This crank swings a robot's elbow through a link, whose 12 mm pin it holds 30 mm from its axis; the link, 10 mm wide, pulls with up to 2.9 kN. It is driven at up to 50 N m by a shaft with a 16 mm pilot, six M5 threads on a 30 mm circle and a 4 mm dowel on that circle opposite the pin, and it turns in a 10 mm wide space between the link and a fixed ring. It also clamps a bearing's inner ring, through a 45 mm spacer round the shaft that stands 0.01 to 0.02 mm proud of the shaft's face. Seen from the crank's axis, with the arm's line as 0°, it must be stopped at pin angles of 33° and 147° by two pads on a fixed tongue, 35 to 55 mm along the arm, their faces 8.8 and 26.8 mm below the axis; near 33° it must also press a switch lever whose tip is 54.7 mm from the axis, 5° below the arm's line. Make 1,000 a year, for dry rooms.

Stops, switch and pin can all be served by one flat outline, so the crank is laser cut from 10 mm plate, ground on both faces to 8 mm, then drilled, counterbored and reamed. That thickness leaves 1 mm free on each side. Rolled plate isn't flat enough to clamp the bearing evenly: the face toward the shaft must be flat within 0.005 mm across the hub. 42CrMo4 suits the pressed pin and the thin metal under the screw heads.

Two horns reach out to 56 mm radius. Each has a flat that meets its pad squarely at one end of the swing; on the upper pad, 50 N m at 45 mm makes 1.1 kN. The rim of one horn pushes the switch lever in by 1.3 mm.

The pin hole keeps at least 6.7 mm of metal round it, and its mean bearing pressure is 2,900 / (12 × 8) = 30 MPa. But the link pulls 5 + 1 + 4 = 10 mm from the middle of the plate, which adds 6 × 2,900 × 10 / (12 × 8²) = 227 MPa at the hole's edge, 257 MPa in all. The plate is bought quenched and tempered; it then yields above 650 MPa and bears this. The link sweeps across the screws, so their heads are sunk 5 mm, which leaves 3 mm beneath them.

CAD program (build123d, mm):

```python
"""Crank. The origin is on its axis, in the face toward the shaft; +x points to the pin, not along the arm, and +z to the link."""

import math
from collections import namedtuple
from build123d import *

ELBOW_RANGE = (-110, 0)
OVERRUN = 2  # degrees past each end of its range at which the elbow meets a padded stop
CRANK_R = 30
LEVER_A = 145
GROUND = Location()
FLIP = Rot(0, 180, 0)
THREAD = {2: 0.4, 2.5: 0.45, 3: 0.5, 4: 0.7, 5: 0.8, 6: 1, 8: 0.5, 20: 1.5, 45: 0.75}  # M8, M20 and M45 are fine threads
DOWN = (Align.CENTER, Align.CENTER, Align.MAX)
CUT = Mode.SUBTRACT
Holes = namedtuple("Holes", "places d depth kind head sink", defaults=("drill", 0, 0))


def polar(r, angle):
    return r * math.cos(math.radians(angle)), r * math.sin(math.radians(angle))


def spots(points, z, on=GROUND, under=False):
    return [on * Pos(x, y, z) * (FLIP if under else GROUND) for x, y in points]


def circle(pcd, count, first=0):
    return [polar(pcd / 2, first + 360 * k / count) for k in range(count)]


PAD_T = 5
WEB_Z = -21.8
ANVIL_T = 8
CRANK_T = 8
CRANK_HUB_R = 24
HORN_R = 56
CRANK_PILOT = 16
PIN_D = 12
CRANK_SCREWS, CRANK_DOWEL, SMALL_DOWEL = circle(30, 6, 30), [(-15, 0)], (4, 10)
CRANK_HOLES = [Holes(spots(CRANK_SCREWS, CRANK_T), 5.5, CRANK_T, "drill", 9, 5),
               *[Holes(spots(points, CRANK_T), d, CRANK_T, "ream") for points, d in ((CRANK_DOWEL, SMALL_DOWEL[0]), ([(0, 0)], CRANK_PILOT), ([(CRANK_R, 0)], PIN_D))]]


def drill(*patterns):
    """Cuts hole patterns into the piece that is being built."""
    for h in patterns:
        with Locations(*[p * Pos(0, 0, 0.2) for p in h.places]):
            Cylinder(h.d / 2, h.depth + 0.2, align=DOWN, mode=CUT)
            if h.kind == "blind tap":
                Cylinder((h.d - THREAD[h.d]) / 2, h.depth + 0.2 + 2 * THREAD[h.d], align=DOWN, mode=CUT)
            if h.sink:
                Cylinder(h.head / 2, h.sink + 0.2, align=DOWN, mode=CUT)
            elif h.head:
                Cone(h.d / 4, h.head / 2 + 0.2, h.head / 2 + 0.2 - h.d / 4, align=DOWN, mode=CUT)


def crank_outline():
    """Each horn is drawn as it lies on its pad, with the elbow folded or stretched. The rim of the first passes the home switch."""
    folded, stretched = LEVER_A + ELBOW_RANGE[0] - OVERRUN, LEVER_A + ELBOW_RANGE[1] + OVERRUN
    top, low = WEB_Z + ANVIL_T + PAD_T, WEB_Z - PAD_T
    with BuildSketch() as side:
        Circle(CRANK_HUB_R)
        Polygon((0, top), (70, top), (25, 34), (-12, 14), align=None, rotation=-folded)
        Polygon((20, 0), (-15, -12), (12, -42), (70, -42), (70, low), (28, low), align=None, rotation=-stretched)
        Circle(HORN_R, mode=Mode.INTERSECT)
        fillet(side.vertices(), 2.5)
    return side.sketch


with BuildPart() as crank:
    extrude(crank_outline(), amount=CRANK_T, dir=(0, 0, 1))
    drill(*CRANK_HOLES)

result = crank.part
```
